In a positioning stage, a free slide runs on a 30° slope and carries one corner of the platform. Design its fixed body; we need 450 a year.

Take the middle of the underside as datum, with x up the slope. The slope below has M2.5 threads, 4.8 mm deep, at x = −7 and 21, y = ±3.2, and 2 mm dowels standing 3 mm proud at x = −10.5 and 25, y = 0. Only the top and the sides are within reach when the body is fixed.

Two steel rails, each 60 × 5.6 × 6 mm, sit at z = 4.5, centred at y = ±9.2. Their M1.6 screws come from above at x = ±7.5 and ±22.5, y = ±9.5. One rail must be able to move 0.2 mm sideways so that play can be taken out, then stay put. Between them a moving rail, 11.2 mm wide, passes with its underside at z = 5.0, and its load passes at z = 11.5. The slide carries about 6 N, in room air.

At 6 N strength hardly matters; the rail seats must be straight and parallel. An open channel in aluminium 6061-T6 lets one cutter make both seats and both walls in one clamping.

The body is 60 mm long, like the rails, and 30 mm wide. The channel measures 24.2 mm, which is 24 for the rails and their spacing and 0.2 for adjustment. Four M2 threads through one wall take set screws that push the loose rail. The walls stop at z = 10.5, 1 mm below the load.

The fixing screws must go in from above, right under the moving rail. Their counterbores are 2.5 mm deep in the 4.5 mm floor, so an M2.5 cap head ends flush, 0.5 mm below the rail, with 2 mm of metal under it.

Two through holes of 2.02 mm slip over the dowels, which are 35.5 mm apart and set the direction. Along both edges the underside is cut back 0.2 mm.

The part in OpenSCAD (millimetres):

```openscad
// Guide body.

$fn = 96;

CLEAR = 2.9;  // M2.5 clearance hole
BORE = 5;     // M2.5 head counterbore
GRIP = 2;
DOWEL = 2;
DOWEL_PLAY = 0.02;
LENGTH = 60;
WIDTH = 30;
FLOOR = 4.5;
WALL = 3;
RAIL_H = 6;
ADJUST = 0.2;  // room beside the rail at +y, which the set screws push toward -y
RAIL_HOLES = [-22.5, -7.5, 7.5, 22.5];
RAIL_HOLE_Y = 9.5;
UNDERCUT = 0.2;
UNDERCUT_EDGE = 2.5;
GUIDE_HOLES = [for (x = [-7, 21], y = [-3.2, 3.2]) [x, y]];
GUIDE_DOWELS = [[-10.5, 0], [25, 0]];
BODY_H = FLOOR + RAIL_H;
VEE_Z = FLOOR + RAIL_H / 2;
CHANNEL = WIDTH - 2 * WALL;
eps = 0.01;

// Hole through the floor
module floor_hole(d) {
    translate([0, 0, -eps])
        cylinder(d = d, h = FLOOR + 2 * eps);
}

// The body without its fixing holes: rail seats, rail threads, dowel holes, and threads for set screws in one wall.
module channel(dowels) {
    difference() {
        translate([-LENGTH / 2, -WIDTH / 2, 0])
            cube([LENGTH, WIDTH, BODY_H]);

        translate([-LENGTH / 2 - eps, -CHANNEL / 2, FLOOR])
            cube([LENGTH + 2 * eps, CHANNEL + ADJUST, RAIL_H + eps]);

        for (m = [0, 1])
            mirror([0, m, 0])
                translate([-LENGTH / 2 - eps, WIDTH / 2 - UNDERCUT_EDGE, -eps])
                    cube([LENGTH + 2 * eps, UNDERCUT_EDGE + eps, UNDERCUT + eps]);

        for (x = RAIL_HOLES, s = [-1, 1])
            translate([x, s * RAIL_HOLE_Y, 0])
                floor_hole(1.6);

        for (p = dowels)
            translate(p)
                floor_hole(DOWEL + DOWEL_PLAY);

        for (x = RAIL_HOLES)
            translate([x, WIDTH / 2 + eps, VEE_Z])
                rotate([90, 0, 0])
                    cylinder(d = 2, h = WALL + eps);
    }
}

difference() {
    channel(GUIDE_DOWELS);

    for (p = GUIDE_HOLES)
        translate(p) {
            floor_hole(CLEAR);
            translate([0, 0, GRIP])
                cylinder(d = BORE, h = FLOOR - GRIP + eps);
        }
}
```
